A robot's forearm carries a long sheet-metal box in which a spring draws back the spare length of a hose. Each end of the box needs a closing piece that guides the hose and seats the spring or its collar.

Datum: the middle of the box's floor.

- Inside of the box: 132 mm wide and 120 high, with upper corners of 22 mm radius.
- Hose: 60 mm across at the front end and 52 at the rear, centred 66 mm above the floor, sliding by up to 300 mm with every large arm movement.
- Spring and collar: 84 mm across, pushing with 90 to 440 N.
- Two M6 screws come up through the 5 mm floor at ±45 mm; one M6 comes through each 2 mm side wall, 36 mm up.
- Same piece at both ends.
- Water and stone dust; 120 a year.

The hose rubs here all day, wet and dusty, so the piece should slide well without grease and not rust. Acetal does both, and it is firm enough to take threads. At 120 a year I mill it from plate; a mould would not pay.

The outline fills the box, 132 x 120 mm with the 22 mm upper corners, so floor and cover are screwed straight to it and it keeps the sheet in shape.

It is 30 mm thick. The M6 threads lie in the middle of that thickness, with 12 mm of plastic on either side. They enter from below and from the sides, clear of the bore.

The hose passes through a 64 mm bore, 2 mm free all round at the front end and 6 at the rear. On the inner face a recess of 84.4 mm, 8 deep, centres the spring at one end and the collar at the other, so one piece serves both. The ring left between recess and bore takes the 440 N.

The collar travels with the hose and can come back up to 6 mm off centre. Its 1 mm chamfer and the 0.2 mm of play alone would catch only 1.2 mm, and it could hang on the recess's rim. So the recess has a lead-in at its mouth, 6 mm wide and 4 deep: with it 7.2 mm is caught, and 4 mm of straight wall is left. The hose drags over both mouths of the bore, and square edges would wear it, so they have a 3 mm radius. That leaves 7.2 mm of flat ring under the spring.

The model, in CadQuery:

```python
"""Box end. x lies across the box, y up from the middle of its floor, and z along the hose, outward from the inner face."""

import math
import cadquery as cq

PITCH = {3: 0.5, 4: 0.7, 5: 0.8, 6: 1, 8: 1.25, 10: 1.5, 12: 1.75, 16: 2, 20: 2.5, 24: 3}
DRILL_POINT = 140


def tapped(size, length, thick):
    """The tool for a blind tapped hole, down from the origin, for a screw of this length through a piece this thick."""
    thread = math.ceil(length - thick + 2 * PITCH[size])
    depth = thread + 3 * PITCH[size]
    core = (size - PITCH[size]) / 2
    tip = core / math.tan(math.radians(DRILL_POINT / 2))
    return (
        cq.Workplane("XZ")
        .polyline([(0, 0), (size / 2, 0), (size / 2, -thread), (core, -thread), (core, -depth), (0, -depth - tip)])
        .close()
        .revolve(360, (0, 0), (0, 1))
    )


SPINDLE_HOSE = 60
BOX_WIDE = 132
BOX_HIGH = 120
BOX_ROUND = 22
BOX_END = 30
BOX_SHEET = 2
FLOOR_THICK = 5
BOX_END_SCREWS = (6, 20)  # size, length
BOX_COVER_SCREWS = (6, 16)
HOSE_HIGH = 66
SPRING_D = 84
SPRING_SEAT = 8
SPRING_ROOM = 0.4
SEAT_LEAD = (6, 4)  # the lead-in at the recess's mouth, for a collar that comes back off centre: wide, deep
HOSE_BORE = SPINDLE_HOSE + 4
MOUTH_ROUND = 3  # the hose drags over both mouths of the bore

end = (
    cq.Workplane("XY")
    .box(BOX_WIDE, BOX_HIGH, BOX_END, centered=(True, False, False))
    .edges("|Z and >Y").fillet(BOX_ROUND)
    .edges("|Z and <Y").fillet(1)
)

# hose bore, and the spring's recess with its lead-in
bore = cq.Workplane("XY").center(0, HOSE_HIGH).circle(HOSE_BORE / 2).extrude(BOX_END)
r, (wide, deep) = (SPRING_D + SPRING_ROOM) / 2, SEAT_LEAD
recess = (
    cq.Workplane("XZ", origin=(0, HOSE_HIGH, 0))
    .polyline([(0, 0), (r + wide, 0), (r, deep), (r, SPRING_SEAT), (0, SPRING_SEAT)])
    .close()
    .revolve(360, (0, 0), (0, 1))
)
end = end.cut(bore).cut(recess)
end = (
    end.edges("%CIRCLE")
    .filter(lambda e: abs(e.radius() - HOSE_BORE / 2) < 0.01)
    .fillet(MOUTH_ROUND)
)

# tapped holes in the underside and in both flanks
floor_hole = tapped(*BOX_END_SCREWS, FLOOR_THICK).rotate((0, 0, 0), (1, 0, 0), 90)
for x in (-45, 45):
    end = end.cut(floor_hole.translate((x, 0, BOX_END / 2)))

cover_hole = tapped(*BOX_COVER_SCREWS, BOX_SHEET)
for s in (-1, 1):
    end = end.cut(
        cover_hole.rotate((0, 0, 0), (0, 1, 0), s * 90).translate((s * BOX_WIDE / 2, 36, BOX_END / 2))
    )

result = end
```
